Two of these walls, one design for left and right, join a quadcopter's floor to its deck, 20 mm apart, and hold its two cross tubes. From the wall's centre, with x along the craft, the 13 mm carbon tubes cross at x ±86 at mid-height. M3 screws run from deck to floor at x ±96, and one enters from the deck at x 0. The floor has slots 5.2 mm wide from x ±45.15 to ±52.75, and 2.2 mm thread-forming screws that reach 7.9 mm up at x ±14 and ±66.5. On the inner face a warm speed controller, 25 x 15 mm, is tied at each x ±54.5 with a 2.5 mm cable tie. Three wires with 3.2 mm connectors pass out at x ±71.5, and a USB plug enters at x -25.5 or 25.5. A crash twists a tube with 1.5 N m, shared by both walls. Mass matters. The yearly need is 4,000, without a large tool.

Acetal sheet, 5 mm thick, does the job at about half the mass of aluminium. It is routed flat and then drilled from both edges.

Each end is its own tube clamp: a 13.05 mm bore with a 3 mm slit running out to the end. The M3 screw at x ±96 crosses the slit and closes it, so no extra clamp is needed. The screw's 3.2 mm hole leaves only 0.9 mm of wall on each side, and acetal settles under load, so these screws must be tightened again after a week.

Windows of 18 x 9.5 mm at x ±25.5 and ±55 admit the USB plug, cool the controllers and save mass. The 9 x 5 mm upright slots pass the connectors one at a time. The pilot holes for the floor screws stand in the webs between openings. Arches lighten the middle, and a 6 mm land in the upper one supports the deck under its screw. Notches keep the ties in place, and tabs 1.5 mm deep locate the wall in the floor.

CAD program (FreeCAD, mm):

```python
"""Side panel. Lies flat: x along the craft, y up. Each end is a slit clamp that its corner screw draws onto the tube."""

import FreeCAD as App
import Part
from FreeCAD import Vector

SIDES = (-1, 1)
TUBE_Y = 86
TUBE_D = 13
TUBE_SEAT = TUBE_D + 0.05  # bore of the tube clamps
M3 = 3
M3_HOLE = 3.2
MOUTH = 0.3  # lead-in of a screw's hole or a tab
PILOT_D = 1.7
PILOT_DEPTH = 8.5
END_Y = 96
PANEL_L, PANEL_H, PANEL_T = 202, 20, 5
SLIT, LEAD_IN = 3, 0.4
WINDOW, WINDOW_YS = (18, 9.5), (25.5, 55)
VENT, VENT_Y = (6, 2.2), 40.5
WIRE_SLOT, WIRE_SLOT_Y = (9, 5), 71.5
ARCH_L, ARCH_H = 22, 4
LAND_W = 6  # stands in the upper arch and bears the deck under the waist screw
FLOOR_SCREW_YS = (14, 66.5)  # with these the floor's lowest mode is over 500 Hz, above the rotors' 425 turns a second unloaded
TIE_Y, TIE_NOTCH = 54.5, (4, 1.2)
CUTTER_R = 1.1  # inside corners of the panels
TAB_H = 1.5
SIDE_TAB = (TIE_Y - TIE_NOTCH[0] / 2, 6)


def both(points):
    """The points and their twins across the centre line."""
    return sorted({(s * x, y) for x, y in points for s in SIDES})


def corners(part, points):
    """The edge through a flat piece's thickness at each point."""
    middles = [Vector(x, y, PANEL_T / 2) for x, y in points]
    return [e for e in part.Edges if any(e.CenterOfMass.distanceToPoint(m) < 0.001 for m in middles)]


def block(length, height, x, y):
    """A box as thick as the panel, centred on x, y."""
    return Part.makeBox(length, height, PANEL_T, Vector(x - length / 2, y - height / 2, 0))


def slot(length, height, x, y, angle=0):
    """A round-ended slot as thick as the panel, centred on x, y."""
    r = height / 2
    c = length / 2 - r
    outline = Part.Wire([
        Part.LineSegment(Vector(-c, -r, 0), Vector(c, -r, 0)).toShape(),
        Part.Arc(Vector(c, -r, 0), Vector(c + r, 0, 0), Vector(c, r, 0)).toShape(),
        Part.LineSegment(Vector(c, r, 0), Vector(-c, r, 0)).toShape(),
        Part.Arc(Vector(-c, r, 0), Vector(-c - r, 0, 0), Vector(-c, -r, 0)).toShape(),
    ])
    shape = Part.Face(outline).extrude(Vector(0, 0, PANEL_T))
    shape.Placement = App.Placement(Vector(x, y, 0), App.Rotation(Vector(0, 0, 1), angle))
    return shape


def tabs(flank, length):
    """A pair of tabs under a panel's lower edge, their tips chamfered."""
    pair = []
    for x, y in both([(flank - length / 2, -PANEL_H / 2)]):
        left, right, tip = x - length / 2, x + length / 2, y - TAB_H
        outline = Part.makePolygon([
            Vector(left, y, 0),
            Vector(left, tip + MOUTH, 0),
            Vector(left + MOUTH, tip, 0),
            Vector(right - MOUTH, tip, 0),
            Vector(right, tip + MOUTH, 0),
            Vector(right, y, 0),
            Vector(left, y, 0),
        ])
        pair.append(Part.Face(outline).extrude(Vector(0, 0, PANEL_T)))
    return pair


def countersunk(radius, mouth_radius, point, direction):
    """A through hole's cutter with a 90 degree countersink at the point."""
    hole = Part.makeCylinder(radius, 2 * PANEL_H, point, direction)
    sink = Part.makeCone(mouth_radius, radius, mouth_radius - radius, point, direction)
    return [hole, sink]


top = PANEL_H / 2
panel = block(PANEL_L, PANEL_H, 0, 0)

cuts = [slot(ARCH_L, 2 * ARCH_H, 0, s * top) for s in SIDES]
for x, y in both([(TIE_Y, -top), (TIE_Y, top)]):
    notch = block(TIE_NOTCH[0], 2 * TIE_NOTCH[1], x, y)
    cuts.append(notch.makeFillet(CUTTER_R, [e for e in notch.Edges if e.BoundBox.ZLength > PANEL_T / 2]))
panel = panel.cut(cuts)

panel = panel.fuse([block(LAND_W, top, 0, top / 2)] + tabs(*SIDE_TAB)).removeSplitter()
panel = panel.makeFillet(
    CUTTER_R,
    corners(panel, both([(LAND_W / 2, top - ARCH_H), (SIDE_TAB[0] - SIDE_TAB[1], -top)])),
)

cuts = [block(PANEL_L / 2 - TUBE_Y, SLIT, x, y) for x, y in both([((TUBE_Y + PANEL_L / 2) / 2, 0)])]
cuts += [slot(*WINDOW, x, y) for x, y in both([(y, 0) for y in WINDOW_YS])]
cuts += [slot(*VENT, x, y) for x, y in both([(VENT_Y, 0)])]
cuts += [slot(*WIRE_SLOT, x, y, 90) for x, y in both([(WIRE_SLOT_Y, 0)])]
panel = panel.cut(cuts)

down = Vector(0, -1, 0)
cuts = []
for s in SIDES:
    cuts += countersunk(TUBE_SEAT / 2, TUBE_SEAT / 2 + LEAD_IN, Vector(s * TUBE_Y, 0, PANEL_T), Vector(0, 0, -1))
    cuts += countersunk(M3_HOLE / 2, M3_HOLE / 2 + MOUTH, Vector(s * END_Y, top, PANEL_T / 2), down)
cuts += countersunk(M3 / 2, M3_HOLE / 2 + MOUTH, Vector(0, top, PANEL_T / 2), down)
for x in [s * y for y in FLOOR_SCREW_YS for s in SIDES]:
    cuts.append(Part.makeCylinder(PILOT_D / 2, PILOT_DEPTH, Vector(x, -top, PANEL_T / 2), Vector(0, 1, 0)))
for cutter in cuts:
    panel = panel.cut(cutter)

result = panel.removeSplitter()
Part.show(result)
```
